Dust-laden air rises through a PVC pipe in an emptying station and has to turn sideways into a bag chamber; this part makes the turn. The pipe's axis is the datum, with heights from the floor. The pipe is 32 mm outside and 28.4 inside, and ends at 328 mm. The chamber's flat wall stands about 20 mm from the axis and is 2.5 mm thick, with a 30.1 mm hole centred at 345 mm; nothing may stand out much inside it, as the bag's collar lies there. There is room for 33 mm on the far side and up to 382 mm above. Suction can reach an estimated 18 kPa if the path blocks, and leaks waste it. Hair and grit come up the pipe at 13 m/s, and the floor duct before the pipe has 418 mm². Each of 30,000 stations a year has one.

A smooth pipe bend would lock its core in the mould. I use a domed chamber instead: one core draws down out of the pipe's socket, and one slide draws out of the side spigot. The dome's rounded roof turns the air. ABS can be glued to both the pipe and the chamber, which makes the joints airtight.

The socket takes 10 mm of the pipe with about 0.1 to 0.2 mm round it for adhesive, and a shoulder 1.5 mm above its end keeps it from going in too far. The spigot is 30 mm outside and reaches 22.7 mm from the axis, so it ends almost flush inside the chamber.

Its bore is 26 mm at the mouth, 531 mm², more than the floor duct has, so the elbow is not the narrowest place. The wall is about 3 mm beside the spigot and 2.5 mm at the roof, where grit strikes; 18 kPa is no load for it.

CAD program (CadQuery, mm):

```python
"""Elbow. About the axis of the pipe, here called the riser. The pipe's top is glued in it; the pipe's lower end slides dry into a socket in the station's base."""

import math
import cadquery as cq

DRAFT = 0.6
RISER_X = 74
RISER_D = 32
RISER_Z = (28, 328)
ELBOW_Z = 345
CHAMBER_X = 54
CHAMBER_TOP = 382
CHAMBER_WALL = 2.5


def lean(z0, z1, draft):
    return abs(z1 - z0) * math.tan(math.radians(draft))


def turned(profile):
    """A profile of (radius, z) corners, revolved about z."""
    return cq.Workplane("XZ").polyline(profile).close().revolve(360, (0, 0, 0), (0, 1, 0))


INLET_WALL_X = CHAMBER_X - CHAMBER_WALL - lean(CHAMBER_TOP + 3, ELBOW_Z, DRAFT)
SPIGOT_X, SPIGOT_D = INLET_WALL_X + 0.2 - RISER_X, 30


def elbow_bore():
    start, r = SPIGOT_X - 1, (SPIGOT_D - 4) / 2
    return cq.Workplane(
        obj=cq.Solid.makeCone(r, r - lean(start, 0, DRAFT), -start, cq.Vector(start, 0, ELBOW_Z), cq.Vector(1, 0, 0))
    )


low, r = RISER_Z[1] - 10, RISER_D / 2

body = (
    turned([(0, low), (r + 1.9, low), (r + 2.2, ELBOW_Z), (r + 1.9, ELBOW_Z + 17.5), (0, ELBOW_Z + 17.5)])
    .faces(">Z")
    .edges()
    .fillet(12)
)
spigot = cq.Workplane("YZ", origin=(SPIGOT_X, 0, ELBOW_Z)).circle(SPIGOT_D / 2).extrude(-SPIGOT_X)
riser_bore = (
    turned(
        [
            (0, low),
            (r + 0.2, low),
            (r + 0.08, RISER_Z[1] + 1.5),
            (r - 0.8, RISER_Z[1] + 1.5),
            (r - 1.5, ELBOW_Z + 15),
            (0, ELBOW_Z + 15),
        ]
    )
    .faces(">Z")
    .edges()
    .fillet(9)
)

elbow = body.union(spigot).cut(riser_bore).cut(elbow_bore())

result = elbow
```
